Three round buttons decorate the panel on a toy robot's jet pack. They do nothing, but children will press and pick at them.

Take the panel's back face as datum, outward positive.
- Each button shows through an 11.5 mm hole in the panel, which is 2.2 thick.
- Behind the hole is a counterbore, 13.1 across and 1 deep.
- The jet pack's flat face closes the back at the datum once the panel is glued on.
- The button must not come out through the panel, and should stand 2 to 3 mm proud with a soft edge.
- Moulding marks may not touch the counterbore's wall.
- Its colour contrasts with the panel and may not wear off.
- 300,000 a year, at the lowest cost per piece.

Nothing moves, so the cheapest safe fixing is to trap the button between panel and jet pack. It needs no glue of its own.

It is a cup in self-coloured ABS. A flange 12.7 across and 0.9 thick lies in the counterbore and cannot pass the 11.5 hole. A flange 1 thick would leave no gap: with flange and counterbore each 0.05 out, it would stand 0.1 behind the datum and hold the panel off its glue. At 0.9 it just fits even then. Nominally the button has 0.1 of play, which may be felt but cannot free it. The body is 11.3 across and rises to 4.9, so it stands 2.7 above the panel, with a 0.8 radius at its edge.

The inside is hollow, with walls of about 1.5 and a roof of 1.7. A solid button would sink on its visible face.

The flange has one flat, 5.9 from the axis. The gate sits there and has 0.65 of room to the counterbore. The cup draws straight off its core, without slides.

The model, in CadQuery:

```python
"""Button."""

import cadquery as cq

DRAFT = 1.0
PLAY = 0.15  # a side, in bearings and seats
GATE_ROOM = 0.6
BUTTON_D = 11.3
BUTTON_FLANGE = 0.9  # thinner than the panel's counterbore is deep, so that the panel reaches its glue


def gate_flat(r, start, end):
    """A flat at +x on a round rim, which keeps the gate's mark off the bore round it."""
    u0, u1 = r + PLAY - GATE_ROOM, 2 * r
    return (
        cq.Workplane("XY", origin=(0, 0, start))
        .center((u0 + u1) / 2, 0)
        .rect(u1 - u0, 2 * r)
        .extrude(end - start, taper=-DRAFT)
    )


def make_button():
    r = BUTTON_D / 2
    button = (
        cq.Workplane("XZ")
        .polyline([
            (r + 0.7, 0), (r + 0.7, BUTTON_FLANGE), (r, BUTTON_FLANGE), (r - 0.08, 4.6),
            (0, 4.9), (0, 3.2), (r - 1.6, 3), (r - 1.5, 0),
        ])
        .close()
        .revolve(360, (0, 0, 0), (0, 1, 0))
    )
    button = button.edges("%CIRCLE").edges(">Z").fillet(0.8)
    return button.cut(gate_flat(r + 0.7, 0, 2))


result = make_button()
```
